The last part that the wire passes in a robot MIG gun, and the one that hands it the welding current.

Distances are from the holder's front face.
- Holder: M8 x 1 thread, 6 mm deep, then a plain 7 mm bore to a flat floor at 7.5 mm. A 3.5 mm wire hole opens in the floor.
- Wire: 1.2 mm steel. It may arrive anywhere within the 3.5 mm hole.
- The wire must leave 25.5 mm in front of the holder.
- Current: 450 A.
- Temperature: about 300 °C, with spatter.
- Changed often, by hand and with simple tools.
- 1,000 fitted to new guns each year.

Current and heat both ask for copper, here copper-chromium-zirconium, which stays hard at 300 °C. A cut length of drawn tube brings the 8 mm outside and the 1.4 mm bore to size, so only the ends, thread and grooves are turned. The bore leaves the 1.2 mm wire 0.2 mm of play; the wire's own curve presses it on the wall to pick up current.

The thread is cut on the full 8 mm diameter, with no thinner stud to throttle current and heat. A 6.5 mm pilot, 2 mm long, clears the unthreaded end of the holder, so the rear face can seat on the floor. At the rear the bore opens in a funnel to 3.6 mm, wider than the wire hole, and catches the wire wherever it arrives.

The front edge is rounded to 3 mm. Two shallow grooves ring the outside; at 7.3 mm they leave 40 mm², more than the thread's root, which has about 34 mm² and carries 13 A/mm². The wire still wears the bore, so the tip is a consumable.

The model, in FreeCAD:

```python
"""Contact tip. The origin is its front end, where the wire leaves; the holder's front face is at z = 25.5, and its floor at z = 33."""

import FreeCAD as App
import Part
from FreeCAD import Vector

RELIEF = 1.5  # what comes off the thread's diameter for the pilot; half of it is the length of the 45 degree cone between them
TIP_D, TIP_L, TIP_R = 8, 25.5, 3
TIP_MARKS, MARK_D, MARK_W = (9.5, 13.5), 7.3, 0.6
TIP_STUD = 7.5
TIP_PILOT = 2
TIP_BORE, TIP_FUNNEL = 1.4, 1.1  # for 1.2 mm wire, wherever it arrives in the holder's 3.5 mm hole


def half_section(*corners):
    """Section of a round piece. A corner is (diameter, height)."""
    points = [Vector(d / 2, 0, z) for d, z in corners]
    return Part.Face(Part.makePolygon(points + points[:1]))


pilot, end = TIP_D - RELIEF, TIP_L + TIP_STUD
marks = [corner for z in TIP_MARKS for corner in ((TIP_D, z), (MARK_D, z), (MARK_D, z + MARK_W), (TIP_D, z + MARK_W))]
tip = half_section(
    (TIP_BORE, 0), (TIP_D, 0), *marks, (TIP_D, end - TIP_PILOT - RELIEF / 2), (pilot, end - TIP_PILOT), (pilot, end),
    (TIP_BORE + 2 * TIP_FUNNEL, end), (TIP_BORE, end - TIP_FUNNEL)
).revolve(Vector(0, 0, 0), Vector(0, 0, 1), 360)
front_rim = [
    e for e in tip.Edges
    if isinstance(e.Curve, Part.Circle) and abs(e.Curve.Center.z) < 1e-6 and abs(e.Curve.Radius - TIP_D / 2) < 1e-6
]
tip = tip.makeFillet(TIP_R, front_rim)

result = tip
Part.show(result)
```
